We need the clear lower end of a hand-launched camera aircraft. The camera films through it, and the pilot holds and catches the 2.4 kg machine by it. Take the open edge as datum, with depth measured away from the capsule.

The edge sits on a sponge seal between radii 81.6 and 83.8 mm. Inside it stand a lip of radius 81.6 mm, up to 2.3 mm deep, and three hooks of radius 81.5 mm, up to 12.3 mm deep. Three studs, held by M2.5 screws from outside, engage the hooks at 120° spacing, 6 mm deep.

The camera sweeps a sphere of 75 mm radius, centred on the axis 7 mm deep. It looks forward, to both sides and straight down. Overall depth may not pass 95 mm. It is used outdoors and knocked about; fifty a year.

The dome must be clear and survive being caught, so I choose polycarbonate. Vacuum forming suits fifty a year, as it needs only one simple tool.

- The outside radius is 83.4 mm at the edge, so the whole edge lands on the seal. A catch pushes the edge onto the seal and its shoulder and doesn't pull on the studs.
- The wall is 1.3 mm, formed from thicker sheet that thins as it draws. The corner of the first piece should be measured.
- The sides lean 1.5° to release from the tool. At the hooks' tips the inside radius is still 81.8 mm, so they clear.
- A depth of 90.3 mm leaves about 7 mm under the camera's sweep.
- The corner radius is 60 mm. It spreads the stretch, and the lens sees a gentle curve as it tilts down instead of a sharp bend.
- Three 2.7 mm holes, drilled after forming, take the stud screws.

The part in CadQuery (millimetres):

```python
"""Lower dome."""

import math
import cadquery as cq

RIM_Z = 186
LOWER_DROP = 88
LOWER_Z = RIM_Z - LOWER_DROP
BAND = 5.5
SEAL_T = 3
SEAL_SQUEEZE = 0.8
DOME_R, DOME_EDGE = 83.4, BAND + SEAL_T - SEAL_SQUEEZE
DOME_WALL = 1.3
LOWER_CORNER = 60
DOME_DRAFT = 1.5
LOWER_DOME_H = LOWER_Z - DOME_EDGE
DOME_SCREWS = (15, 135, 255)
DOME_SCREW_UP = 6
DOME_HOLE = 2.7


def dome_body(height, corner, inset=0):
    """The solid under a dome's outside, or under a face that lies inset within it."""
    lean, radius = math.tan(math.radians(DOME_DRAFT)), DOME_R - inset
    top = height - inset
    return (
        cq.Workplane("XZ")
        .polyline([(0, 0), (radius, 0), (radius - top * lean, top), (0, top)])
        .close()
        .revolve(360, (0, 0, 0), (0, 1, 0))
        .edges(">Z")
        .fillet(corner - inset)
    )


height = LOWER_DOME_H
corner = LOWER_CORNER

outside, inside = dome_body(height, corner), dome_body(height, corner, DOME_WALL)
shell = outside.cut(inside)

screw_hole = (
    cq.Workplane("YZ", origin=(DOME_R, 0, DOME_SCREW_UP))
    .circle(DOME_HOLE / 2)
    .extrude(4, both=True)
)
for angle in DOME_SCREWS:
    shell = shell.cut(screw_hole.rotate((0, 0, 0), (0, 0, 1), angle))

result = shell
```
